A drone's plastic fertiliser hopper has flat ledges that are clamped to metal saddles outside. We need the piece on the inside that the clamping screws pull against.

The ledge is HDPE, 3 mm thick, with a flat at least 20 mm wide. Two M5 screws come up through saddle and ledge, 58 mm apart, and reach 5 mm above the ledge's inner face. Nobody can hold a spanner inside once the hopper is built in. Each screw pulls with about 1 kN, and the plastic should see no more than 3 MPa on average, or it creeps and the joint goes loose.

Damp granules lie on the part all season. Each aircraft takes four, so 800 a year.

One strip with two threads is nut and washer in one, and cannot turn once both screws have caught from outside. It is 72 x 16 mm with round ends, so it fits the flat and has no corners to cut into the plastic.

It covers about 1,060 mm², and two screws at 1 kN press with 1.9 MPa on average. Two large 15 mm washers would press with over 6 MPa.

At 3 mm thick it gives an M5 thread nearly four turns, enough for this pull, and the screw's end stands 2 mm clear. Damp fertiliser rules out plain steel, so it is 304, cut by laser and then drilled and tapped in a jig that keeps the 58 mm.

CAD program (CadQuery, mm):

```python
"""Backing strip."""

import cadquery as cq

STRIP, STRIP_PITCH = (72, 16, 3), 58

backing = (
    cq.Workplane("XY")
    .slot2D(STRIP[0], STRIP[1])
    .extrude(STRIP[2])
    .cut(
        cq.Workplane("XY")
        .rarray(STRIP_PITCH, 1, 2, 1)
        .circle(5 / 2)
        .extrude(STRIP[2])
    )
)

result = backing
```
